- Connects a stepper motor to the side of a belt drive and encloses the coupling between them.
- Datum: the drive's outer face, on the pulley axis.
- Drive side: a 21 mm bore only 1.3 mm deep, with a bearing behind it whose inner ring, 16 mm across, turns. Four M4 threads, 7.5 mm deep, on a 28 mm square. The shaft, 10 mm, ends 30.5 mm out.
- Coupling: 25 mm diameter, from 20.5 to 54.5 mm. Both its clamp screws must be reached with a key from one side.
- Motor: 60 mm square, 1.3 kg, spigot 38.1 x 1.6 mm, four M4 screws on a 47.14 mm square. Its 24 mm shaft must end 44 mm out.
- Loads: 3 N m of torque; the motor may hang out horizontally.
- Needed: 400 a year.

Shaft and motor must be in line, so the mount locates on both: a 20.96 mm pilot enters the drive's bore, and a 38.15 mm recess takes the motor's spigot. It is milled from a block of 6061-T6 and anodised.

The motor's shaft has to end at 44 mm and is 24 mm long, so the mount is 68 mm. The pilot is 1.2 mm, shorter than the 1.3 mm bore, and so cannot touch the bearing. An 18 mm eye through the floor clears the turning ring.

The body is 40 mm square and bored 29 mm, 2 mm clear all round the coupling. Only the last 8 mm widen to the motor's 60 mm. Four M4x25 screws go down counterbores from the motor's side and sit on 18.5 mm of metal, which leaves 6.5 mm for the drive's threads. The wall between bore and counterbore is thinnest, at 1.5 mm.

One window, 14 x 36 mm, spans both clamp hubs, so a key reaches either screw as the shaft is turned.

CAD program (CadQuery, mm):

```python
"""Motor mount."""

import cadquery as cq

CLEAR = {3: 3.4, 4: 4.5, 5: 5.5, 8: 9}
COUNTERBORE = {3: 6, 4: 7.5, 5: 9.5}
LEAD_IN = 0.4
PILOT_PLAY = 0.04  # comes off every spigot
MOD_W = 45
COVER_EYE = 21
MOTOR_W = 60
MOTOR_HOLES = 47.14
MOTOR_SCREWS = [(a * MOTOR_HOLES / 2, b * MOTOR_HOLES / 2) for a in (-1, 1) for b in (-1, 1)]
MOTOR_RECESS, MOTOR_RECESS_DEPTH, MOTOR_PLATE_T = 38.15, 2.5, 8
MOUNT_L, MOUNT_W, MOUNT_R, MOUNT_BORE, MOUNT_FLOOR, MOUNT_EYE, MOUNT_PILOT = 68, 40, 4, 29, 12, 18, 1.2  # the eye clears the inner ring of the drive's bearing
MOUNT_SCREWS, MOUNT_SEAT = [(x, y) for x in (-14, 14) for y in (-14, 14)], 18.5
MOUNT_WINDOW = (14, 36)
COUPLING_AT = 60  # the coupling's middle, from the middle of the drive, which is MOD_W wide

body = cq.Workplane("XY").rect(MOUNT_W, MOUNT_W).extrude(MOUNT_L).edges("|Z").fillet(MOUNT_R)
plate = (
    cq.Workplane("XY", origin=(0, 0, MOUNT_L))
    .rect(MOTOR_W, MOTOR_W)
    .extrude(-MOTOR_PLATE_T)
    .edges("|Z")
    .fillet(MOUNT_R)
)
pilot = (
    cq.Workplane("XY")
    .circle((COVER_EYE - PILOT_PLAY) / 2)
    .extrude(-MOUNT_PILOT)
    .faces("<Z")
    .edges()
    .chamfer(LEAD_IN)
)

# eye, bore and the motor's H7 recess with a lead-in
bore = (
    cq.Workplane("XZ")
    .polyline([
        (0, -MOUNT_PILOT),
        (MOUNT_EYE / 2, -MOUNT_PILOT),
        (MOUNT_EYE / 2, MOUNT_FLOOR),
        (MOUNT_BORE / 2, MOUNT_FLOOR),
        (MOUNT_BORE / 2, MOUNT_L - MOTOR_RECESS_DEPTH),
        (MOTOR_RECESS / 2, MOUNT_L - MOTOR_RECESS_DEPTH),
        (MOTOR_RECESS / 2, MOUNT_L - LEAD_IN),
        (MOTOR_RECESS / 2 + LEAD_IN, MOUNT_L),
        (0, MOUNT_L),
    ])
    .close()
    .revolve(360, (0, 0), (0, 1))
)

window = (
    cq.Workplane("XZ")
    .center(0, COUPLING_AT - MOD_W / 2)
    .slot2D(MOUNT_WINDOW[1], MOUNT_WINDOW[0], 90)
    .extrude(MOUNT_W)
)

result = (
    body.union(plate)
    .union(pilot)
    .cut(bore)
    .faces(">Z")
    .workplane(origin=(0, 0, MOUNT_L))
    .pushPoints(MOUNT_SCREWS)
    .cboreHole(CLEAR[4], COUNTERBORE[4], MOUNT_L - MOUNT_SEAT, MOUNT_L)
    .pushPoints(MOTOR_SCREWS)
    .hole(4, MOTOR_PLATE_T)
    .cut(window)
)
```
